The elbow of a delta robot's arm: it carries two ball studs, one on each side of the arm. Datum: the arm's middle plane.

- Arm: 38 mm wide, with a 20 H7 cross bore, where the part is fixed for good.
- A 4 mm pin, 28 long, enters from the arm's underside on the middle plane and must lock the part.
- Ball centres 43 mm either side of the datum. Each stud has a 13 mm shoulder, 12 mm inside its ball's centre, and an M8 shank that reaches 19 mm in from the shoulder.
- Up to 860 N on each ball in a hard stop, in any direction across the bar, and 650 N in lasting duty.
- 450 a year.

The studs fix the length: 2 × (43 − 12) = 62 mm between their seats. The arm's bore fixes the diameter, 19.96 mm, a close slip fit for bonding.

At the arm's face the load has a lever of 43 − 19 = 24 mm, so the bar sees 860 × 24 = 20.6 N m. With the 8 mm thread taken out, the section modulus is about 760 mm³, and the stress 27 MPa. The bar itself is lightly loaded; 7075-T6 is there for the threads, which take each stud's repeated bending.

It is turned from bar and tapped from both ends, 20 mm deep, so each stud seats on its shoulder before its tip reaches the bottom. The two drillings stop short of the middle, where a 4 mm hole is reamed right across for the pin. The ends are chamfered 2 mm, which still leaves a 16 mm face under the stud's shoulder.

The model, in FreeCAD:

```python
"""Elbow bar."""

import FreeCAD as App
import Part
from FreeCAD import Vector

BALL_SPAN = 86
PITCH = {3: 0.5, 4: 0.7, 5: 0.8, 6: 1, 8: 1.25}
TAP_DRILL = {3: 2.5, 4: 3.3, 5: 4.2, 6: 5, 8: 6.8}
DRILL_POINT = 0.3  # times the diameter, 118 degrees
SLIP = 0.04
BAR_D = 20
BAR_PIN = 4
STUD_STAND = 12
STUD_LENGTH = 19
STUD_SEAT = BALL_SPAN / 2 - STUD_STAND


def drilled_depth(d, thread):
    return thread + 3 * PITCH[d]


def drilled(d, depth):
    """A blind hole, down from z = 0, with the drill's point."""
    point = DRILL_POINT * d
    hole = Part.makeCylinder(d / 2, depth, Vector(0, 0, -depth))
    return hole.fuse(Part.makeCone(0, d / 2, point, Vector(0, 0, -depth - point)))


def tapped(d, thread):
    """A blind tapped hole, down from z = 0."""
    hole = drilled(TAP_DRILL[d], drilled_depth(d, thread))
    return hole.fuse(Part.makeCylinder(d / 2, thread, Vector(0, 0, -thread))).removeSplitter()


bar = Part.makeCylinder((BAR_D - SLIP) / 2, 2 * STUD_SEAT, Vector(0, 0, -STUD_SEAT))
bar = bar.makeChamfer(2, [e for e in bar.Edges if isinstance(e.Curve, Part.Circle)])
for turn in (0, 180):
    hole = tapped(8, STUD_LENGTH + 1).translated(Vector(0, 0, STUD_SEAT))
    bar = bar.cut(hole.rotated(Vector(0, 0, 0), Vector(1, 0, 0), turn))
bar = bar.cut(Part.makeCylinder(BAR_PIN / 2, BAR_D, Vector(0, -BAR_D / 2, 0), Vector(0, 1, 0)))

result = bar.removeSplitter()
Part.show(result)
```
